Removable 2 mm panels on an indoor vehicle are held by M10 × 16 button-head screws, and each screw needs a fixed thread in the frame. The frame wall is 4 mm mild steel with a 16.4 mm hole; it is welded up and painted as one. The panel's back lies 3 mm in front of the wall's outer face and must be supported there, so that tightening doesn't dish it. Nobody can reach behind the wall once the vehicle is closed. Make 240 a year.

A weld nut would give the thread but leave the panel unsupported across the 3 mm gap. One turned piece does both jobs.

Its 16 mm spigot passes the wall and stands 3 mm proud, so the panel is clamped against solid metal. Behind the wall a collar, 22 mm across and 8 mm long, is wider than the 16.4 mm hole. A pull on the panel therefore draws the collar against the wall, and the weld only has to keep the boss from turning or dropping back.

The thread runs right through all 15 mm. The screw enters by 16 - 2 = 14 mm, so it never bottoms.

S235 welds to the wall without special care and is painted with it. The thread is plugged for painting, because paint in it would jam the screw. A small chamfer at the spigot's tip helps it into the hole.

The model, in CadQuery:

```python
"""Panel boss. z = 0 is the wall's inner face, where the collar bears; +z points out to the panel."""

import cadquery as cq

LEG_IN = 48
WALL_IN = 51
WALL_T = 4


def turned(profile):
    """Revolves (radius, z) about z."""
    return cq.Workplane("XZ").polyline(profile).close().revolve(360, (0, 0), (0, 1))


PANEL_BOSS = (16, 22, 10, 8)


def boss_profile(spigot, collar, thread, length):
    """The spigot passes the wall and stands out to the panel's back."""
    proud = WALL_T + WALL_IN - LEG_IN
    return [
        (thread / 2, -length),
        (collar / 2 - 0.5, -length),
        (collar / 2, 0.5 - length),
        (collar / 2, 0),
        (spigot / 2, 0),
        (spigot / 2, proud - 0.5),
        (spigot / 2 - 0.5, proud),
        (thread / 2, proud),
    ]


boss = turned(boss_profile(*PANEL_BOSS))

result = boss
```
